Hollow motor shaft of a robot joint. Positions in mm from its front end.

- 0 to 15: gear input, 38 bore with one flat 18.2 from the axis.
- 16 to 20: lip seal for a 40 shaft.
- 20.5 to 27.5 and 79.5 to 86.5: ball bearings 40 x 52 x 7.
- 34.5 to 72.5: magnet rotor, 42 bore, bonded on from the rear; its front end must be located.
- 93.5 to 110.5: brake disc, same 38 bore with flat. Then an encoder ring to 113.5.
- Inside, a 25 tube turns at its own speed. A lip seal (front) and a ball bearing (rear), both 25 x 32 x 4, run between the two.
- Torque up to 9.5 N m, speed 3200 rpm, grease at the front end only.
- 400 a year.

Strength decides little here. At the thinnest wall, 2.15 mm under a flat, 9.5 N m gives about 2 MPa. The sizes come from what must pass over and through the shaft.

The outside steps down from the middle to both ends: 42 under the magnets, 40.01 under seal and bearings, 37.94 at the ends. No part has to pass a larger step to reach its seat. A 44 mm collar, 3 mm wide, stops the magnet rotor, and the 42 mm part gives both bearings a shoulder. The bore is 28 mm, 1.5 mm clear of the inner tube, and opens to 31.99 mm for 4 mm at each end.

The shaft is turned from heat-treated 42CrMo4 and both journals are ground. That is not enough under the seal: its lip runs at 6.7 m/s, and above 4 m/s it needs about 55 HRC, where heat-treated bar has about 30 and would wear a groove that lets grease through. So the front journal must be induction-hardened to 55 HRC under the lip, at least 0.5 mm deep, before it is ground. One flat at each end, 18.15 mm from the axis, drives gear and brake.

The model, in build123d:

```python
"""Large rotor shaft. Its front end lies at z = 79.5, and z runs to the rear."""

from dataclasses import dataclass
from math import cos, hypot, radians, sin, tan
from build123d import *

PITCH = {3: 0.5, 4: 0.7, 5: 0.8, 6: 1.0, 8: 1.25, 10: 1.5, 12: 1.75}
COUNTERBORE = {3: 6, 4: 8, 5: 9.5, 6: 11, 8: 14, 10: 18}
BOND = 0.06
PRESS = 0.01
FLAT = 0.85
LAND = 3
SEAM_SLOPE = 12
CORD = 1.5
TIE_BOLTS = 12
BOLT_START = 22.5
POST_START = 30
BOARD_THICK = 1.6
STACK_PINS = (45, 225)
HOLD_BOLTS = 4
HOLD_START = 15
TUBE_RING = 4
PAD_ROOM = 3
RING_GAP = 1.5
TURN_GAP = 1
PIN_HOLE = 3


@dataclass(frozen=True)
class Kit:
    """What joints of like motor power share behind the gear."""
    name: str
    bearing: tuple  # bore, outside, width
    rear: tuple  # the rear one, which passes through the stator
    seal_d: float
    shaft_bore: float
    tube: tuple  # outside, bore, outside of its seal and bearing
    brake: tuple  # outside, height, disc, bolt circle, screw, its length
    ring: tuple  # encoder rings: outside, height
    post: float  # standoff
    post_circle: float
    board: tuple  # radius, hole, flat on the neck's side
    trunk: float  # cable
    plug: tuple  # the trunk's, which passes through the wire tube's liner: length, width, height
    poles: tuple  # their pitch and hole
    lead: float  # the motor's
    pad: tuple  # over the transistors: x, y, width, length
    brake_pilot: float
    pin_length: float  # of the dowel through brake and reader

    seat = property(lambda k: k.bearing[0] - 2)
    rotor_seat = property(lambda k: k.bearing[0] + 2)
    trunk_pins = property(lambda k: [(-k.plug[0] / 2, y * k.poles[0] / 2) for y in (1, -1)])
    board_up = property(lambda k: k.brake[1] + 2 + k.post)
    reader_d = property(lambda k: k.brake[2] + 17)
    reader_bore = property(lambda k: k.ring[0] + 1.2)
    reader_pin = property(lambda k: ring_of(k.brake[2] + 8, 1, 180))
    pin_depth = property(lambda k: k.pin_length - k.brake[1] - 2)
    plate_post = property(lambda k: (k.plug[2] + k.trunk) / 2)
    posts = property(lambda k: ring_of(k.post_circle, 3, POST_START))


@dataclass(frozen=True)
class Size:
    """A joint's size. z runs from the output seam to the cap; the neck points to -x, the bulge to +x."""
    name: str
    kit: Kit
    r: float
    bulge: float
    nose: float
    step: float
    neck_z: float
    top: float
    wall: float
    cap: tuple  # height on the neck's side, edge radius, inset of the screws, vents in a row, their width, the sides that have a row
    race: tuple  # output bearing: bore, outside, width, roller circle
    hub: tuple  # bolt circle, screw, its length, flange thickness, number of screws
    ring: tuple  # circular spline: outside, thickness, pilot
    cup: tuple  # flexspline: outside, length, boss, its bore, bolt circle, screw, its length
    tie: tuple  # bolt circle, screw, its length, foot of the motor case
    motor: tuple  # stator, its length with end turns, end turn, rotor, case
    plate_t: float
    hold: tuple  # screw between gear case and output bearing, its length
    pins: tuple  # the gear's dowels: diameter, length, depth in the gear case; length of the hub's
    spigot: tuple  # of the output flange: diameter, length; its radial screws' size, length, depth under the seam, and the wall under their heads

    land_d = property(lambda s: s.race[3] - 4)
    race_top = property(lambda s: LAND + s.race[2])
    plate_top = property(lambda s: s.race_top + s.plate_t)
    hub_top = property(lambda s: s.race_top + s.hub[3])
    hub_seat = property(lambda s: s.hub_top - 1 - s.hub[2])
    hub_seal = property(lambda s: s.hub[0] + COUNTERBORE[s.hub[1]] - 1)
    gear_seal = property(lambda s: s.ring[2] - 2 * CORD)
    throat_z = property(lambda s: s.race_top - 5)
    gear_top = property(lambda s: s.hub_top + s.cup[1])
    ring_z = property(lambda s: s.gear_top - s.ring[1])
    flange_top = property(lambda s: s.gear_top + 6)
    foot_top = property(lambda s: s.flange_top + s.tie[3])
    front_z = property(lambda s: s.flange_top + 3 - s.kit.bearing[2])
    stator_z = property(lambda s: s.flange_top + 3 + TURN_GAP)
    stator_top = property(lambda s: s.stator_z + s.motor[1])
    rear_z = property(lambda s: s.stator_top + TURN_GAP)
    case_top = property(lambda s: s.rear_z + s.kit.bearing[2] + 3)
    brake_top = property(lambda s: s.case_top + s.kit.brake[1])
    board_z = property(lambda s: s.case_top + s.kit.board_up)
    shaft_top = property(lambda s: s.brake_top + 2 + s.kit.ring[1])
    tube_z = property(lambda s: s.hub_top - 10)
    tube_top = property(lambda s: s.shaft_top + RING_GAP + s.kit.ring[1])
    nose_x = property(lambda s: s.r + s.bulge - s.nose)
    hub_holes = property(lambda s: ring_of(s.hub[0], s.hub[4], BOLT_START))
    tie_holes = property(lambda s: ring_of(s.tie[0], TIE_BOLTS))
    hold_holes = property(lambda s: ring_of(s.tie[0], HOLD_BOLTS, HOLD_START))
    hub_pin = property(lambda s: ring_of(s.hub[0], 1, BOLT_START - 180 / s.hub[4]))
    lower_pin = property(lambda s: ring_of(s.tie[0], 1, STACK_PINS[0]))
    upper_pin = property(lambda s: ring_of(s.tie[0], 1, STACK_PINS[1]))
    lower_pin_z = property(lambda s: s.plate_top + s.pins[2] - s.pins[1])
    boss_z = property(lambda s: s.board_z + BOARD_THICK + PAD_ROOM)
    tie_plate_z = property(lambda s: s.board_z + BOARD_THICK + s.kit.plate_post)
    spoke_depth = property(lambda s: s.spigot[3] - s.spigot[5] + 1.5 * PITCH[s.spigot[2]])

    def seam(s, x):
        return s.top - s.cap[0] - (x + s.r) * tan(radians(SEAM_SLOPE))

    @property
    def cap_screws(s):
        near, far = s.r - s.cap[2], s.nose - s.cap[2]
        return [(-near * cos(radians(40)), y * near * sin(radians(40))) for y in (-1, 1)] + [(s.nose_x + far * cos(radians(38)), y * far * sin(radians(38))) for y in (-1, 1)]

    @property
    def vents(s):
        return [(k - (s.cap[3] - 1) / 2) * (2 * s.cap[4] + 1) for k in range(s.cap[3])]


ARM = Kit("Arm", (40, 52, 7), (40, 52, 7), 47, 28, (25, 22, 32), (93.5, 19, 66, 85, 4, 20), (48, 3), 10, 73, (56, 28, 44), 7, (12, 16, 11), (10, PIN_HOLE), 7, (34.5, -7, 13, 40), 60, 26)
LARGE = Size("Large", ARM, 87, 28, 65, 30, 98, 220, 6, (20, 8, 4.5, 6, 6, (-1, 1)), (80, 165, 22, 120), (97, 8, 45, 15, 16),
             (155, 19, 125), (115, 58, 72, 36, 54, 12, 25), (140, 8, 100, 7), (120, 50, 6, 90, 126), 12, (6, 35), (6, 40, 10, 35), (138, 18, 8, 16, 10, 4))


def ring_of(d, count, start=0.0):
    return [(d / 2 * cos(radians(start + k * 360 / count)), d / 2 * sin(radians(start + k * 360 / count))) for k in range(count)]


def block(x0, x1, y0, y1, z0, z1, mode=Mode.ADD):
    with Locations(((x0 + x1) / 2, (y0 + y1) / 2, (z0 + z1) / 2)):
        Box(abs(x1 - x0), abs(y1 - y0), abs(z1 - z0), mode=mode)


def broken(section):
    """A half section's corners (r, z), with those that have a third number chamfered by it."""
    out = []
    for before, p, after in zip(section[-1:] + section[:-1], section, section[1:] + section[:1]):
        for q in (before, after) if len(p) > 2 else (None,):
            f = p[2] / hypot(q[0] - p[0], q[1] - p[1]) if q else 0
            out.append((p[0] + f * (q[0] - p[0]), p[1] + f * (q[1] - p[1])) if q else p)
    return out


def turned(section, mode=Mode.ADD):
    with BuildSketch(Plane.XZ) as half:
        Polygon(*broken(section), align=None)
    revolve(half.sketch, Axis.Z, mode=mode)


def wave_span(s):
    return s.ring_z + 0.5, s.gear_top - 3.5


def rotor_shaft_section(s, stock=0.0):
    k = s.kit
    bore, end, journal, middle, collar = k.shaft_bore / 2, (k.seat - BOND) / 2, (k.bearing[0] + PRESS) / 2 + stock, k.rotor_seat / 2, k.rotor_seat / 2 + 1
    low, high, stop, seat = wave_span(s)[0], s.shaft_top, s.stator_z + s.motor[2], (k.tube[2] - PRESS) / 2
    return [(bore, low + TUBE_RING), (seat, low + TUBE_RING), (seat, low, 0.3), (end, low, 0.3), (end, wave_span(s)[1]), (journal, wave_span(s)[1], 0.3), (journal, s.flange_top + 3), (middle, s.flange_top + 3), (middle, stop - 3),
            (collar, stop - 3), (collar, stop), (middle, stop), (middle, s.rear_z, 0.3), (journal, s.rear_z), (journal, s.case_top + 4, 0.3), (end, s.case_top + 4), (end, high, 0.3),
            (seat, high, 0.3), (seat, high - TUBE_RING), (bore, high - TUBE_RING)]


def shaft_flats(s):
    """The flats' distance from the axis, and where they lie: under the wave generator and the brake's disc."""
    return s.kit.seat / 2 - FLAT, [wave_span(s), (s.case_top + 4, s.shaft_top)]


s = LARGE

x, spans = shaft_flats(s)
with BuildPart() as p:
    turned(rotor_shaft_section(s))
    for z0, z1 in spans:
        block(x, s.r, -s.r, s.r, z0, z1, Mode.SUBTRACT)

result = p.part
```
